A spring-loaded plate has to lift off a shelf when a robot tool touches something. Two equal pins guide it, limit it and hold its springs.

Zero is the shelf's upper face. The shelf is aluminium 6061-T6, 6 mm thick, with a reamed 4.02 mm hole for each pin, and can be reached from below. The plate is 8 mm thick and lies on the shelf. Its bushes have a 5.12 mm bore and 7 mm outside diameter. It must rise exactly 6 mm. On top of it, around each pin, stands a coil spring of 8.4 mm inside and 9.8 mm outside diameter, which must be held at 15 mm length while the plate is down. Each spring pushes with up to 11 N, and a hard touch puts 25 N on each stop. Dry running. We need 800 pins a year.

One turned pin can do all three jobs by its steps, and then no adjustment is needed. The 5 mm guide is 14 mm long: 8 mm of plate plus 6 mm of lift. There it steps up to 8 mm, wider than the 7 mm bush, so it meets the plate itself and stops it. The same 8 mm part fills the spring's bore with 0.2 mm a side and keeps it upright. At 23 mm a 10 mm head holds the spring down at its 15 mm.

Below, a 4 mm stud goes through the shelf. Its first 4.5 mm are plain and locate the pin in the reamed hole; the rest is M4 for a thin nut. The 5 mm shoulder seats on the shelf, so it sets the height. It bears on a ring of only 6.9 mm², so the nut gets 0.5 Nm and threadlocker. That clamps with about 600 N, or 90 MPa on the ring, against 36 N from stop and spring. M4's usual 2 Nm would put about 360 MPa there and sink the shoulder into the aluminium, which yields near 275 MPa.

A 3 mm hexagon socket in the head lets it be held while the nut is tightened. I choose 303 stainless: it turns and threads well, and stays smooth without oil.

CAD program (build123d, mm):

```python
"""Guide pin."""

from build123d import *

HANGING = (Align.CENTER, Align.CENTER, Align.MAX)
SLIP = 0.05
TRIP = 6
ROD_D = 5
PLUNGER_T = 8
PIN_STOP_D = 8
PIN_HEAD_D = 10
PIN_HEAD_T = 3
PIN_STUD_D = 4
PIN_STUD_L = 9.5
PIN_KEY = 3
SPRING_FITTED = 15


def outline(corners):
    """A face through corners (u, v) or (u, v, radius)."""
    turn = sum(a[0] * b[1] - b[0] * a[1] for a, b in zip(corners, corners[1:] + corners[:1]))
    with BuildSketch(mode=Mode.PRIVATE) as face:
        Polygon(*[c[:2] for c in (corners if turn > 0 else corners[::-1])], align=None)
        for u, v, radius in (c for c in corners if len(c) > 2):
            fillet(face.vertices().sort_by_distance((u, v, 0))[0], radius)
    return face.sketch


def section(corners):
    """The half section (r, z) of a turned piece."""
    return Plane.XZ * outline(corners)


def hexagon(flats):
    with BuildSketch(mode=Mode.PRIVATE) as face:
        RegularPolygon(flats / 2, 6, major_radius=False)
    return face.sketch


def guide_pin_outside():
    """Its stud is a plain pilot for the first 4.5 mm below the shoulder, and M4 from there to its end; the thread isn't drawn."""
    stop, seat, pin, stud = PLUNGER_T + TRIP, PLUNGER_T + SPRING_FITTED, ROD_D / 2, PIN_STUD_D / 2
    return [(stud - 0.5, -PIN_STUD_L), (stud, 0.5 - PIN_STUD_L), (stud, 0), (pin, 0), (pin, stop), (PIN_STOP_D / 2, stop),
            (PIN_STOP_D / 2, seat), (PIN_HEAD_D / 2, seat), (PIN_HEAD_D / 2, seat + PIN_HEAD_T)]


top = guide_pin_outside()[-1][1]
with BuildPart() as pin:
    revolve(section([(0, -PIN_STUD_L), *guide_pin_outside(), (0, top)]), Axis.Z)
    extrude(Plane.XY.offset(top) * hexagon(PIN_KEY), -PIN_HEAD_T, mode=Mode.SUBTRACT)
    with Locations((0, 0, top)):
        Cylinder(PIN_KEY / 2 - SLIP, PIN_HEAD_T + 1.5, align=HANGING, mode=Mode.SUBTRACT)

result = pin.part
```
